A 40 mm slotted rail lies across the arm of a bought steel frame and must be held down on it. The arm may not be drilled. Design the piece that goes underneath; one design has to serve two places.

Datum: the middle of the rail's underside.
- Front: the rail lies on two prongs, 30 mm square, centred at ±75 mm. Between them hangs a second rail, which reaches 40 mm below the datum.
- Rear: the rail lies on a solid bar, 180 mm wide and 40 mm high.

The cross rail has an 8 mm slot along its underside for M6 nuts, which can sit anywhere. Lines on the structure try to lift the rear rail with 750 N. Allow 1 kN at each fixing, tightening included. Ten a year.

The piece is a bar that two long M6 screws draw up against the arm, so the steel stays untouched. It is cut from 12 mm 6061-T6 plate and drilled through its edge; 12 mm gives the 10 mm screw heads a full seat.

The prongs end at ±90 mm. Holes at ±96 mm leave 3 mm between screw and paint, and the bar is 212 mm long.

The hanging rail stands 10 mm below the prongs. A notch 11 mm deep and 124 mm wide passes under it, so the bar bears on the prongs alone. At the rear the same bar bears on both ends of the solid arm.

The notch leaves 13 mm of height. If the bar bore only at the notch's edge, 1 kN × 34 mm on a 12 × 13 mm section would give about 100 MPa, well within the alloy.

That holds only if the screws are tightened lightly. 1 Nm draws an M6 screw up with about 0.8 kN (1 Nm / (0.2 × 6 mm)), more than the 375 N that the lift puts on each. The usual 10 Nm would pull with about 8 kN and could bend the bar. So the screws are set to 1 Nm with a torque driver, and medium threadlocker keeps them there.

The part in build123d (millimetres):

```python
"""Yoke clamp, a bar under the arm. y is up from the middle of its top edge, which lies 30 mm below the rail's underside in front and 40 mm at the rear; z runs through its thickness, from one face."""

from build123d import *

LEFT, RIGHT = 1, -1
HANDS = (LEFT, RIGHT)
CLEARANCE = {2: 2.4, 2.5: 2.9, 3: 3.4, 4: 4.5, 5: 5.5, 6: 6.6, 8: 9}
YOKE_CLAMP, YOKE_CLAMP_X, YOKE_CLAMP_NOTCH = (212, 24, 12), 96, (124, 11)  # a bar under the arm draws each cross rail down on it


def rod(d, start, way, length, mode=Mode.ADD):
    """Adds a cylinder from start along way to the open part."""
    add(Solid.make_cylinder(d / 2, length, Plane(start, z_dir=way)), mode=mode)


def bore(d, start, way, length):
    rod(d, start, way, length, Mode.SUBTRACT)


def rounded(corners):
    """A face through corners (x, y) or (x, y, radius)."""
    face = Face(Wire.make_polygon([c[:2] for c in corners]))
    for x, y, radius in (c for c in corners if len(c) > 2):
        face = face.fillet_2d(radius, [face.vertices().sort_by_distance((x, y, 0))[0]])
    return face if face.normal_at().Z > 0 else -face


def yoke_clamp_outline():
    """Its top edge lies on y = 0; the notch passes under the hanging rail."""
    (long, high, _), (wide, deep) = YOKE_CLAMP, YOKE_CLAMP_NOTCH
    side = [(wide / 2, -deep, 1), (wide / 2, 0, 1), (long / 2, 0, 2), (long / 2, -high, 2)]
    with BuildSketch() as outline:
        add(rounded([*side, *((-x, y, r) for x, y, r in reversed(side))]))
    return outline.sketch


with BuildPart() as bar:
    extrude(yoke_clamp_outline(), YOKE_CLAMP[2])
    for side in HANDS:
        bore(CLEARANCE[6], (side * YOKE_CLAMP_X, 0, YOKE_CLAMP[2] / 2), (0, -1, 0), YOKE_CLAMP[1])

result = bar.part
```
